A linear axis has an open slot along its top, 28 mm wide, and adhesive drips from above. This part keeps the drips out while the slider passes beneath it. Heights are from the axis base, lengths from one end of the 406 mm body.

- It rests at height 60 mm on the two end pieces, at least 36 mm wide and 12 mm long, just beyond the body's ends.
- M3 threads in them at 6 mm beyond each end, 11 mm either side of the centre line. Screw heads are 1.65 mm high.
- The slider crosses below at height 59 mm. Its pads rise beside the part, 38 mm apart.
- The slider's end caps pass overhead at 63.5 mm.
- One axis lies on its side.
- It gets wiped, and leaned on now and then.
- 180 a year.

Only 1 mm separates this cover from the slider, over a free length of 406 mm, so sag decides the thickness. At 1.5 mm, stainless sags 0.15 mm with clamped ends and 0.76 mm with free ones. Two screws at each end lie between those cases, and both clear. A 1 mm strip could sag 1.7 mm and rub.

Upward, 60 + 1.5 + 1.65 = 63.15 mm leaves 0.35 mm under the caps, so thicker won't do either.

The width is 36 mm: no wider than the narrowest end piece, 4 mm over the slot on each side, and 1 mm from each pad. It laps 11 mm on to the end pieces, for 428 mm overall.

I choose hard-rolled 301 because it springs back when someone leans on it, and adhesive wipes off. It is lasered flat, with 2 mm corners and four 3.4 mm holes.

CAD program (FreeCAD, mm):

```python
"""Long strip. z = 0 is its underside, 60 mm above the axis base; x = 0 is one end of the body."""

import FreeCAD as App
import Part
from FreeCAD import Vector

CLEARANCE = {3: 3.4, 4: 4.5, 5: 5.5, 6: 6.6}


def around(size):
    return (-size / 2, size / 2)


LONG_STROKE = 300
FAR_REST, MOTOR_REST = 51, 55  # the slider's middle from the body's ends at the limits
LONG_BODY = LONG_STROKE + FAR_REST + MOTOR_REST
STRIP_W = 36
STRIP_T = 1.5
STRIP_SCREWS, STRIP_INSET, STRIP_LAP = around(22), 6, 11


def strip_holes(length):
    return [
        Part.makeCylinder(CLEARANCE[3] / 2, STRIP_T, Vector(x, y, 0))
        for x in (-STRIP_INSET, length + STRIP_INSET)
        for y in STRIP_SCREWS
    ]


length = LONG_BODY

strip = Part.makeBox(length + 2 * STRIP_LAP, STRIP_W, STRIP_T, Vector(-STRIP_LAP, -STRIP_W / 2, 0))
corners = [e for e in strip.Edges if e.BoundBox.ZLength > STRIP_T / 2]
strip = strip.makeFillet(2, corners)
strip = strip.cut(strip_holes(length))

result = strip
Part.show(result)
```
